- Job: a cross wall inside the welded base of a beam-straightening machine, stiffening the bed plate above it.
- Side walls: inner faces 1,900 mm apart.
- Below: two floor sills, tops 25 mm above the floor, each reaching 105 mm in from a side wall. Above: the bed's underside, 541 mm above the floor.
- Load: the machine's rolls push the bed down 125 mm either side of the middle and pull it up further out. Between them this bends the base with 32 kN m, and one rib may have to take it all.
- Flux and scale fall through the bed into the bays between ribs. Some bays have no opening in the side walls, so a rake must pass from bay to bay through the ribs.
- Mild steel all round, welded in place. 200 a year.

The gap between sills and bed fixes a height of 516 mm, and the walls a length of 1,900 mm. That depth does the work, so a single flat plate is enough: 20 mm S235, laser-cut, with no flanges of its own.

The rake needs large openings, and I cut three 260 mm round windows at the middle and 600 mm either side. Round ones have no corners to start cracks. They sit at mid-height, where bending stress is lowest.

The middle window lies where the moment is greatest, so I check there: 20 × (516³ − 260³) / 12 gives 200e6 mm⁴, and 32 kN m makes about 41 MPa at the edge, before counting any help from the bed. The windows also take 25 kg out of a 154 kg plate.

The part in CadQuery (millimetres):

```python
"""Base rib, drawn lying flat: x runs from side wall to side wall and y up the rib, both from its middle, and z through its thickness."""

import cadquery as cq

BED_TOP = 565
BED_T = 24
WALL_T = 20
WALL_X = 950
SILL_T = 25
WALL_HEIGHT = BED_TOP - BED_T - SILL_T
WALL_WINDOW = 260

result = (
    cq.Workplane("XY")
    .box(2 * WALL_X, WALL_HEIGHT, WALL_T, centered=(True, True, False))
    .faces(">Z")
    .workplane()
    .pushPoints([(-600, 0), (0, 0), (600, 0)])
    .hole(WALL_WINDOW)
)
```
